Behind a combat robot's rear panel, a pair of gears drives a cutting disc. This part encloses them and holds the disc shaft's outer bearing. Millimetres, from the disc's axis and the panel's outer face.

- Large gear: 43 across, 0.75 to 10.75 out. Pinion: 21 across, 30 above, 1.5 to 10.5 out.
- Bearing 6001 (28 × 8), from 15 to 23 out; a 20 mm shaft collar lies just inside it.
- M6 bolts at (±22, ±20) and 4 mm dowels at (±30, 0) tie it to the panel and the plate behind.
- A cover sheet lies 23 out, with M3.5 screws at ±36.5 across and 48.5, 23.1, −2.3 and −27.7 up.
- The lid's 82 mm wide tab lies 57.5 above, with two M3.5 screws at ±36.5, 10.5 out.
- The table is 49.5 below.
- A blow turns the disc with up to 2 N m.
- Every gram counts against a weight class.
- A single piece.

Gears and bearing must stay in line under blows. The plate behind the panel carries the pinion's motor and the shaft's inner bearing, so one solid piece, dowelled to that plate, holds the outer bearing: 6061-T6, milled from plate to 82 × 99 × 23 mm and anodised. It fills the width of the lid's tab and stays 8 mm off the table.

From the panel's side, two round rooms of 48 and 26 mm, 12 mm deep, leave 2.5 mm around both gears' tips. They run into each other through 6 mm blends that a cutter can follow. From the other side comes the 28 mm bearing seat, 8 mm deep. The 3 mm left between is the bearing's shoulder, with a 24 mm hole for the shaft's collar.

The second set-up is located from the shaft's bore, so that seat and rooms agree. Dowel holes 7.5 mm deep fix the housing to the plate behind the panel.

Most of the rest is not needed. Four windows go right through, and three pockets under the cover leave a 3 mm web over the gears. Together they save about 47,000 mm³, or 0.13 kg. Their 4.5 mm corners suit an ordinary end mill.

CAD program (CadQuery, mm):

```python
"""Gear housing."""

import math
import cadquery as cq

LENGTH = 235
HEIGHT = 102
SHEET = 3
GROUND = 8  # ground clearance; it keeps the disc 4.5 off the floor
TOP = GROUND + HEIGHT
CEILING = TOP - SHEET
SCREW_PITCH = 25.4
SCREW_D = 3.5
CLEARANCE = {3: 3.4, 4: 4.5, 5: 5.5, 6: 6.6}
RIB_ROW_Y = 36.5
LEAD_IN = 0.5
BREAK = 0.3
BLIND_DEPTH = 9.5  # depth at full diameter of a blind tapped hole
MODULE = 1
PINION_TEETH = 19
DISC_Z = GROUND + 41.5
HOUSING_WIDTH, HOUSING_DEPTH = 82, 23
COVER_ROWS = [TOP - 12 - k * SCREW_PITCH for k in range(4)]
TAB_X = 245.5
BOLTS = [(x, y) for x in (-22, 22) for y in (-20, 20)]
DOWELS = [(-30, 0), (30, 0)]
DOWEL_D = 4
DOWEL_HOLE = 7.5
GEAR_TEETH = 41
CENTRES = MODULE * (PINION_TEETH + GEAR_TEETH) / 2
GEAR_ROOM, PINION_ROOM, ROOM_DEPTH, ROOM_BLEND, SHAFT_WAY = 48, 26, 12, 6, 24
HOUSING_WINDOWS = [(-23.5, 41, 15, 28), (23.5, 41, 15, 28), (0, -32.5, 60, 10), (0, 50, 26, 10)]  # for lightness: x, y, wide, high
HOUSING_POCKETS, HOUSING_WEB = [(-24.5, 0, 13, 26), (24.5, 0, 13, 26), (0, 30.5, 26, 23)], 3  # likewise, under the cover
HOUSING_CORNER = 4.5  # of those windows and pockets
BEARING_OD = 28
BEARING_WIDTH = 8
SIDES = (-1, 1)
COVER_HOLES = [(side * RIB_ROW_Y, z - DISC_Z) for side in SIDES for z in COVER_ROWS]
TAB_HOLES = [(side * RIB_ROW_Y, TAB_X - LENGTH) for side in SIDES]


def gear_room():
    """Two round rooms that run into each other through blends."""
    big, small = GEAR_ROOM / 2 + ROOM_BLEND, PINION_ROOM / 2 + ROOM_BLEND
    y = (big**2 - small**2 + CENTRES**2) / (2 * CENTRES)
    x = math.sqrt(big**2 - y**2)
    # where the blends touch the gear's room and the pinion's
    gear_x, gear_y = x * GEAR_ROOM / 2 / big, y * GEAR_ROOM / 2 / big
    pinion_x = x * PINION_ROOM / 2 / small
    pinion_y = CENTRES + (y - CENTRES) * PINION_ROOM / 2 / small
    return (
        cq.Workplane("XY")
        .moveTo(-gear_x, gear_y)
        .threePointArc((0, -GEAR_ROOM / 2), (gear_x, gear_y))
        .tangentArcPoint((pinion_x, pinion_y), relative=False)
        .threePointArc((0, CENTRES + PINION_ROOM / 2), (-pinion_x, pinion_y))
        .tangentArcPoint((-gear_x, gear_y), relative=False)
        .close()
        .extrude(ROOM_DEPTH)
    )


def housing_windows(sizes, start):
    windows = cq.Sketch()
    for x, y, wide, high in sizes:
        windows = windows.push([(x, y)]).rect(wide, high).reset()
    windows = windows.vertices().fillet(HOUSING_CORNER).reset()
    return cq.Workplane("XY", origin=(0, 0, start)).placeSketch(windows).extrude(HOUSING_DEPTH)


top = cq.Workplane("XY", origin=(0, 0, HOUSING_DEPTH))
underside = cq.Workplane("XY").workplane(invert=True)
tab_side = cq.Workplane("XZ", origin=(0, CEILING - DISC_Z, 0))

housing = (
    cq.Workplane("XY")
    .center(0, (GROUND + CEILING) / 2 - DISC_Z)
    .rect(HOUSING_WIDTH, CEILING - GROUND)
    .extrude(HOUSING_DEPTH)
    .cut(gear_room())
    .copyWorkplane(top)
    .pushPoints([(0, 0)])
    .hole(SHAFT_WAY)
    .copyWorkplane(top)
    .pushPoints([(0, 0)])
    .hole(BEARING_OD, BEARING_WIDTH)
    .faces(">Z")
    .edges("%CIRCLE")
    .chamfer(LEAD_IN)
    .cut(housing_windows(HOUSING_WINDOWS, 0))
    .cut(housing_windows(HOUSING_POCKETS, ROOM_DEPTH + HOUSING_WEB))
)
housing = (
    housing.copyWorkplane(top)
    .pushPoints(BOLTS)
    .hole(CLEARANCE[6])
    .copyWorkplane(underside)
    .pushPoints(DOWELS)
    .cskHole(DOWEL_D, DOWEL_D + 2 * BREAK, 90, DOWEL_HOLE)
    .copyWorkplane(top)
    .pushPoints(COVER_HOLES)
    .hole(SCREW_D, BLIND_DEPTH)
    .copyWorkplane(tab_side)
    .pushPoints(TAB_HOLES)
    .circle(SCREW_D / 2)
    .cutBlind(BLIND_DEPTH)
)

result = housing
```
